We need a lid for the round service opening on top of a positioner's yoke. Under it lie the controller and the cable couplers, and fitters open it outdoors, perhaps after years of weather.

The opening is 176 across with a 1 mm chamfer, in a flat seat 202 across. Its bore is 13 deep. Eight blind M4 threads lie on a 189 circle. Taking the seat as zero, the electronics stay below -15 and the payload sweeps past at +47.

Jets of water hit it from all sides (IP66), at -40 to +70 °C. A fitter may lean on its middle with 200 N. 60 a year.

The seat is only 13 mm wide and already holds the screws, so a face seal would be cramped. I put the O-ring in a spigot instead, where it seals against the opening's bore and doesn't depend on how evenly the screws pull.

That makes it a turned piece, from 6061 bar. The spigot is 175.9 across and 9 deep. Behind its 2 mm groove 3 mm of wall remain.

The top is 2.5 thick over 166. With its edge clamped, 200 N in the middle bends it by 200 × 83²/(16π × 101,000) = 0.27 mm. The rim is 6 thick. Its screw heads are sunk by 2, so the top stays almost flush and far below the payload.

A radial O-ring sticks with age. Two notches under the rim, 12 wide and 2.5 high, take a screwdriver. They reach 6 inward and end outside the seal.

CAD program (build123d, mm):

```python
"""Beam cover."""

import math
from dataclasses import dataclass
from build123d import *

PITCH = {3: 0.5, 4: 0.7, 5: 0.8, 6: 1, 8: 1.25}
TAP_DRILL = {3: 2.5, 4: 3.3, 5: 4.2, 6: 5, 8: 6.8}
CLEARANCE, WIDE_CLEARANCE = {3: 3.4, 4: 4.5, 5: 5.5, 6: 6.6, 8: 9, 10: 11}, {5: 5.8}  # ISO 273, medium and coarse
COUNTERBORE = {3: 7, 4: 8, 5: 10, 6: 11, 8: 15, 10: 22}
COUNTERSINK = 2.24  # ISO 10642: head over thread
DRILL_POINT = 140
LEAD_IN = 0.5
MILLED_PLAY = 0.1
GROOVE_W = 3.3
GROOVE_H = 2
PRY_W, PRY_H, PRY_IN = 12, 2.5, 6  # notches for a screwdriver under the covers that a radial O-ring holds
LID_D = 202
LID_T = 6
LID_BORE = 176
LID_PCD = 189
LID_SPIGOT = 9


def polar(radius, angle):
    return radius * math.cos(math.radians(angle)), radius * math.sin(math.radians(angle))


def circle_of(diameter, count, start=0):
    return [polar(diameter / 2, start + k * 360 / count) for k in range(count)]


def above(z, points):
    return tuple(Pos(x, y, z) for x, y in points)


def half_section(points):
    """A sketch to revolve about Z, from (radius, height) corners."""
    with BuildSketch(Plane.XZ) as sketch:
        with BuildLine():
            Polyline(*points, close=True)
        make_face()
    return sketch.sketch


@dataclass(frozen=True)
class Holes:
    """Like holes. kind: tap, clear, wide or sunk for a screw of that size; ream or plain for that diameter.
    Each place is a mouth, its z pointing out of the metal. sink is the depth of a counterbore."""
    kind: str
    size: float
    places: tuple
    depth: float
    through: bool = True
    sink: float = 0

    @property
    def diameter(self):
        return {"clear": CLEARANCE, "sunk": CLEARANCE, "wide": WIDE_CLEARANCE}.get(self.kind, {}).get(self.size, self.size)

    @property
    def pilot(self):
        return TAP_DRILL[self.size] if self.kind == "tap" else round(self.size) - 0.1 if self.kind == "ream" else self.diameter

    @property
    def pilot_depth(self):
        return self.depth + (2 * PITCH[self.size] if self.kind == "tap" else 1)

    @property
    def seats(self):
        return [place * Pos(0, 0, -self.sink) for place in self.places]

    def cutter(self):
        r, mouth = self.diameter / 2, [(self.diameter / 2, 1)]
        if self.sink:
            mouth = [(COUNTERBORE[self.size] / 2, 1), (COUNTERBORE[self.size] / 2, -self.sink), (r, -self.sink)]
        if self.kind == "sunk":
            head = COUNTERSINK * self.size / 2
            mouth = [(head + 1, 1), (r, r - head)]
        end = [(r, -self.depth - 0.5), (0, -self.depth - 0.5)]
        if not self.through:
            point = self.pilot / 2 / math.tan(math.radians(DRILL_POINT / 2))
            end = [(r, -self.depth), (self.pilot / 2, -self.depth), (self.pilot / 2, -self.pilot_depth), (0, -self.pilot_depth - point)]
        with BuildPart() as cutter:
            revolve(half_section([(0, 1), *mouth, *end]), Axis.Z)
        return cutter.part


def drill(*groups):
    for holes in groups:
        cutter = holes.cutter()
        with Locations(*holes.places):
            add(cutter, mode=Mode.SUBTRACT)


@dataclass(frozen=True)
class Turned:
    """A stepped ring about Z. Outside and inside list (diameter, height up to which it runs) from start on.
    groove is an O-ring groove in the outside, (diameter, lower flank); relief a recess in the bore, (diameter, from, to).
    Every outer corner has a lead-in."""
    start: float
    outside: tuple
    inside: tuple
    groove: tuple = None
    relief: tuple = None

    def section(self):
        def chain(steps):
            lows = [self.start, *(z for _, z in steps)]
            return [(d / 2, z) for (d, high), low in zip(steps, lows) for z in (low, high)]

        corners, points = chain(self.outside) + chain(self.inside)[::-1], []
        for before, here, after in zip(corners[-1:] + corners, corners, corners[1:] + corners[:1]):
            a, b = Vector(before) - Vector(here), Vector(after) - Vector(here)
            if b.cross(a).Z > 0 and here[0] > 0:
                size = min(LEAD_IN, a.length / 2.5, b.length / 2.5)
                points += [tuple(Vector(here) + way.normalized() * size)[:2] for way in (a, b)]
            else:
                points.append(here)
        return half_section(points)


def turn(shape):
    revolve(shape.section(), Axis.Z)
    if shape.groove:
        r, z = shape.groove[0] / 2, shape.groove[1]
        revolve(half_section([(r - GROOVE_H, z), (r + 0.2, z), (r + 0.2, z + GROOVE_W), (r - GROOVE_H, z + GROOVE_W)]), Axis.Z, mode=Mode.SUBTRACT)
    if shape.relief:
        d, low, high = shape.relief
        revolve(half_section([(0, low), (d / 2, low), (d / 2, high), (0, high)]), Axis.Z, mode=Mode.SUBTRACT)


def notches(z, radius, angles, width):
    """Round-ended notches from that radius outward."""
    with BuildSketch(Plane.XY.offset(z)) as sketch:
        with Locations(*[Rot(0, 0, angle) * Pos(radius + width, 0) for angle in angles]):
            SlotOverall(2 * width, width)
    return sketch.sketch


LID_SCREWS = circle_of(LID_PCD, 8)
BEAM_COVER = Turned(-LID_SPIGOT, ((LID_BORE - MILLED_PLAY, 0), (LID_D, LID_T)), ((LID_BORE - 10, LID_T - 2.5), (0, LID_T)), groove=(LID_BORE - MILLED_PLAY, -6.5))
BEAM_COVER_HOLES = dict(rim=Holes("clear", 4, above(LID_T, LID_SCREWS), LID_T, sink=2))
BEAM_COVER_NOTCHES = notches(0, LID_D / 2 - PRY_IN, (22.5, 202.5), PRY_W)

with BuildPart() as cover:
    turn(BEAM_COVER)
    extrude(BEAM_COVER_NOTCHES, amount=PRY_H, mode=Mode.SUBTRACT)
    drill(*BEAM_COVER_HOLES.values())

result = cover.part
```
